Rear service cover for a benchtop vacuum oven, 1,200 a year. Technicians take it off to reach probe, cut-outs and pipe fittings, so hands meet its edges.

Measured from the cabinet's left as seen from the front, and from the bench, it closes a cabinet 720 wide that ends at 533. It seats on the side and top covers' returns, 18 wide, and below on the base's rim, which is flat from z 19 to 37.

Twelve 4.2 mm tapping screws stand ready: x 150, 360 and 570 at z 28 and 523; x 10 and 710 at z 60, 275 and 490.

The mains inlet, 50 × 36, comes through at x 70, z 72. An M4 earth stud belongs at x 32, z 110.

Behind x 1 to 143 lie the power electronics, which have no fan. Behind the rest lies the insulated oven chamber. Both spaces need a natural draught, but nothing that falls down the back may drop in. Room air, alcohol wipes.

The cover carries hardly any load, so 1 mm DC01 is enough. The turret press punches its outline and holes and also forms louvres, which a laser could not. Powder coat follows, with the earth stud masked.

Without a fan the air has to rise by itself, so each space gets openings low down and high up. The electronics have eight louvres below and eight above; the chamber's space has sixteen and sixteen. Each is 80 mm long and opens downward under a hood, with a gap of 3 mm, so what falls down the back slides past.

The sheet is 716 × 512. It stays 2 mm inside the cabinet's outline at the sides and top, and its lower edge lies at z 19, where the base's rim becomes flat. The window leaves 2 mm round the inlet. Screw holes of Ø5 give the 4.2 mm screws some play.

Because hands meet them, the outline, the window and the louvres' lips are broken by 0.3 mm on the outside, and the corners have R2. Fingers close round the edges of the inner face as soon as the cover is off, and a break on the outside alone would leave these sharp. So the outline, the window and the lower edges of the louvres' slots are broken by 0.3 mm on the inner face too. The slots' other three sides are bent, not cut.

The model, in CadQuery:

```python
"""Back panel. Its edges are broken on both faces all round and at the inlet's window, on the outside along the louvres' lips, and on the inside along their slots"""

import cadquery as cq

WIDTH = 720
TOP = 533
FOOT_H = 15
EDGE_BREAK = 0.3  # on the cut edges of the outer sheets that a hand meets
BASE_T = 2
BACK_T, BACK_INSET, BACK_CORNER, BACK_HOLE, INLET_WINDOW = 1, 2, 2, 5, (54, 40, 4)
BACK_LOW = FOOT_H + 2 * BASE_T  # the back panel's lower edge lies on the flat of the base's rim
BACK_SCREWS = [(x, z) for x in (150, WIDTH / 2, WIDTH - 150) for z in (FOOT_H + 13, TOP - 10)] + [(x, z) for x in (10, WIDTH - 10) for z in (60, 275, 490)]
LOUVRE, LOUVRE_PITCH, LOUVRE_ROWS = (80, 10, 4), (100, 16), 4  # in the back panel
LOUVRE_FIELDS = [(-75, z, 1) for z in (150, 214, 406, 470)] + [(-430, z, 4) for z in (150, 470)]  # of bay and chamber, seen from behind
LOUVRES = [
    (x + (column - (columns - 1) / 2) * LOUVRE_PITCH[0], z + (row - (LOUVRE_ROWS - 1) / 2) * LOUVRE_PITCH[1])
    for x, z, columns in LOUVRE_FIELDS
    for column in range(columns)
    for row in range(LOUVRE_ROWS)
]
INLET_X = 70
INLET_Z = 72
BACK_STUD_AT = (32, 110)


def louvre_hood():
    """A louvre's shape over the sheet; it is cut open along its edge at -y."""
    long, wide, high = LOUVRE
    wedge = (
        cq.Workplane("YZ")
        .polyline([(-wide / 2, 0), (wide / 2, 0), (-wide / 2, high)])
        .close()
        .extrude(long / 2, both=True)
    )
    return (
        cq.Workplane("XZ")
        .polyline([(-long / 2, 0), (long / 2, 0), (long / 2 - high, high), (-long / 2 + high, high)])
        .close()
        .extrude(wide / 2, both=True)
        .intersect(wedge)
    )


def slot_break():
    """What comes off a louvre's slot on the inner face, along its cut edge at -y; the other three sides are bent."""
    long, wide, _ = LOUVRE
    return (
        cq.Workplane("YZ", origin=(-long / 2, 0, 0))
        .polyline([(-wide / 2 - EDGE_BREAK, 0), (-wide / 2, 0), (-wide / 2, EDGE_BREAK)])
        .close()
        .extrude(long)
    )


def at_louvres(shape):
    """The shape at each louvre's place."""
    return cq.Workplane("XY").pushPoints(LOUVRES).eachpoint(lambda place: shape.val().moved(place))


def back_sheet():
    """Service cover with louvres that open downward; seen from behind"""
    window = (
        cq.Workplane("XY", origin=(-INLET_X, INLET_Z, 0))
        .rect(*INLET_WINDOW[:2])
        .extrude(BACK_T)
        .edges("|Z")
        .fillet(INLET_WINDOW[2])
    )
    screws = cq.Workplane("XY").pushPoints([(-x, z) for x, z in BACK_SCREWS]).circle(BACK_HOLE / 2).extrude(BACK_T)
    stud = cq.Workplane("XY").center(-BACK_STUD_AT[0], BACK_STUD_AT[1]).circle(4 / 2).extrude(BACK_T)
    sheet = (
        cq.Workplane("XY", origin=(BACK_INSET - WIDTH, BACK_LOW, 0))
        .box(WIDTH - 2 * BACK_INSET, TOP - BACK_INSET - BACK_LOW, BACK_T, centered=False)
        .edges("|Z")
        .fillet(BACK_CORNER)
        .cut(window)
        .faces("|Z")  # outside and inside
        .edges()
        .chamfer(EDGE_BREAK)
        .cut(screws)
        .cut(stud)
    )

    hood = louvre_hood()
    outside = hood.edges(">Z").chamfer(EDGE_BREAK).translate((0, 0, BACK_T))
    return sheet.union(at_louvres(outside)).cut(at_louvres(hood)).cut(at_louvres(slot_break()))


result = back_sheet()
```
